Please design the housing of an air-operated 5/2 valve, 20,000 a year. Datum: bore axis, mid-length; x runs toward the spring.

The spool's six seals are 13.4 mm across free and 1.6 wide, for a 13 mm bore. They sit ±2.625, ±19.875 and ±31 from the spool's centre, which moves from x = -3 to +3. Rest: 1-2 and 4-5 open. Shifted: 1-4 and 2-3.

Five R3/8 taper fittings have 19 mm hexagons. Two M5 bracket bolts, 58 mm apart along x, run crosswise.

Covers, 57.5 x 29.5 mm, meet the ends at x = ±37.5. At -x: M4 screws on 47 x 20 mm, reaching 6 mm in; a 24.7 mm piston lands there and the air behind it must escape. At +x: M4 on 45 x 18 mm, 6 mm in; an 18.77 x 1.78 O-ring seals round an 18 mm pocket.

Provide a side tapping into port 1, closable by a 2 mm ball. Air: 10 bar, proof 15.

The section is constant, 58 x 30 mm, so I saw it from 6061-T6 extrusion, turn the bore, mill the ports, hone and anodise.

Hexagons 21.9 mm across corners need 22.5 mm between ports on one face. Outlets go on top and the other three underneath, so galleries alternate at 11.25 mm, in the order 5, 4, 1, 2, 3. That puts the land centres at ±5.625 and ±16.875, exactly where the inner seals stop. Each land has a 2 mm flat and 2.5 mm radii opening to 14 mm, wider than the free seals, so rubber meets no edge.

The ports are Rp3/8 with 12 mm of full thread. The bolt holes lie 13.5 mm above the axis, beside the outlets.

A 3 x 1 mm slot in the -x face vents the piston downward. The O-ring groove in the other face is 1.35 mm deep, a 24 % squeeze. The side drilling is 1.85 mm, stepped to 1.5 mm so that the pressed ball has a seat.

The model, in CadQuery:

```python
"""Body."""

from math import radians, sqrt, tan
import cadquery as cq

BODY_L, BODY_W, BODY_H, EDGE_R = 75, 30, 58, 1.5
END = BODY_L / 2
MOUNT_X, MOUNT_Z = 29, 13.5
MOUNT_D, MOUNT_SEAT_D, MOUNT_SEAT_DEPTH = 5.5, 9.5, 9  # for M5 socket head bolts
PORT_D = 16.662
PORT_CORE = 15
RECESS_D, RECESS_DEPTH, PORT_MOUTH = 20.5, 1.5, 17.2
PORT_THREAD_DEPTH, PORT_DEPTH = 16.2, 18.3  # 12 of full thread under the recess, then the tap's lead
THROAT_D, THROAT_DEPTH = 12, 23.5  # to the drill's point
SPACING = 11.25  # from gallery to gallery
PORT_X = {5: -2 * SPACING, 4: -SPACING, 1: 0, 2: SPACING, 3: 2 * SPACING}
OUTLETS = (4, 2)
INLET_AND_EXHAUSTS = (5, 1, 3)  # underneath
BORE_D, GALLERY_D, LAND_W = 13, 18.5, 5
GALLERY_W = SPACING - LAND_W
BLEND_H, BLEND_R = 0.5, 2.5  # each land ends in a radius, so that the seals cross no edge
BLEND_L = sqrt(BLEND_R**2 - (BLEND_R - BLEND_H)**2)
VENT_W, VENT_DEPTH, VENT_Z = 3, 1, -10  # slot in the body's end that vents the back of the piston downward
CROSS_Z, CROSS_D, CROSS_MOUTH = -11, 1.85, 2.2
STEP_D = 1.5
STEP_DEPTH = 3.5
FACE_GROOVE_D = 20
FACE_GROOVE_W = 2.4
FACE_GROOVE_DEPTH = 1.35
SCREW_D = 4
SCREW_CORE = 3.3
TAP_DEPTH, TAP_DRILL_DEPTH, TAP_MOUTH = 8.2, 9.3, 4.4
PILOT_SCREWS = (47, 20)
CAP_SCREWS = (45, 18)


def point(d):
    """Length of a 118 degree drill point."""
    return d / 2 / tan(radians(59))


def revolved(outline):
    """A solid about Z from (diameter, z) corners."""
    return (
        cq.Workplane("XZ")
        .polyline([(d / 2, z) for d, z in outline])
        .close()
        .revolve(360, (0, 0), (0, 1))
    )


def main_port():
    return revolved([
        (0, 0), (RECESS_D, 0), (RECESS_D, -RECESS_DEPTH), (PORT_MOUTH, -RECESS_DEPTH),
        (PORT_D, -RECESS_DEPTH - (PORT_MOUTH - PORT_D) / 2), (PORT_D, -PORT_THREAD_DEPTH),
        (PORT_CORE, -PORT_THREAD_DEPTH), (PORT_CORE, -PORT_DEPTH), (THROAT_D, -PORT_DEPTH - point(PORT_CORE - THROAT_D)),
        (THROAT_D, point(THROAT_D) - THROAT_DEPTH), (0, -THROAT_DEPTH)])


def spool_bore():
    r, mouth = BORE_D / 2, BORE_D / 2 + BLEND_H
    walls = [-END, *[x + side * GALLERY_W / 2 for x in PORT_X.values() for side in (-1, 1)], END]
    outline = cq.Workplane("XY").moveTo(-END, 0).lineTo(-END, mouth)
    for start, end in zip(walls[::2], walls[1::2]):
        if start > -END:
            outline = outline.lineTo(start, GALLERY_D / 2).lineTo(start, mouth)
        outline = (
            outline
            .radiusArc((start + BLEND_L, r), -BLEND_R)
            .lineTo(end - BLEND_L, r)
            .radiusArc((end, mouth), -BLEND_R)
        )
        if end < END:
            outline = outline.lineTo(end, GALLERY_D / 2)
    return outline.lineTo(END, 0).close().revolve(360, (0, 0), (1, 0))


pilot_end = cq.Plane(origin=(-END, 0, 0), xDir=(0, 0, 1), normal=(-1, 0, 0))
spring_end = cq.Plane(origin=(END, 0, 0), xDir=(0, 0, -1), normal=(1, 0, 0))
bore, port = spool_bore(), main_port()

body = cq.Workplane("XY").box(BODY_L, BODY_W, BODY_H).edges("|X").fillet(EDGE_R).cut(bore)
for n in OUTLETS:
    body = body.cut(port.translate((PORT_X[n], 0, BODY_H / 2)))
port_below = port.rotate((0, 0, 0), (1, 0, 0), 180)
for n in INLET_AND_EXHAUSTS:
    body = body.cut(port_below.translate((PORT_X[n], 0, -BODY_H / 2)))

body = (
    body.copyWorkplane(cq.Workplane("XZ", origin=(0, -BODY_W / 2, 0)))
    .pushPoints([(-MOUNT_X, MOUNT_Z), (MOUNT_X, MOUNT_Z)])
    .cboreHole(MOUNT_D, MOUNT_SEAT_D, MOUNT_SEAT_DEPTH)
    .pushPoints([(PORT_X[1], CROSS_Z)])
    .cskHole(CROSS_D, CROSS_MOUTH, 90, STEP_DEPTH)
    .pushPoints([(PORT_X[1], CROSS_Z)])
    .hole(STEP_D, BODY_W / 2)
)

body = (
    body.copyWorkplane(cq.Workplane(pilot_end))
    .pushPoints([(-BODY_H / 2, 0)])
    .slot2D(2 * (VENT_Z + BODY_H / 2) + VENT_W, VENT_W)
    .cutBlind(-VENT_DEPTH)
)

for face, pitches in ((pilot_end, PILOT_SCREWS), (spring_end, CAP_SCREWS)):
    body = (
        body.copyWorkplane(cq.Workplane(face))
        .rarray(*pitches, 2, 2)
        .cskHole(SCREW_D, TAP_MOUTH, 90, TAP_DEPTH)
        .rarray(*pitches, 2, 2)
        .hole(SCREW_CORE, TAP_DRILL_DEPTH)
    )

body = (
    body.copyWorkplane(cq.Workplane(spring_end))
    .circle((FACE_GROOVE_D + FACE_GROOVE_W) / 2)
    .circle((FACE_GROOVE_D - FACE_GROOVE_W) / 2)
    .cutBlind(-FACE_GROOVE_DEPTH)
)

result = body
```
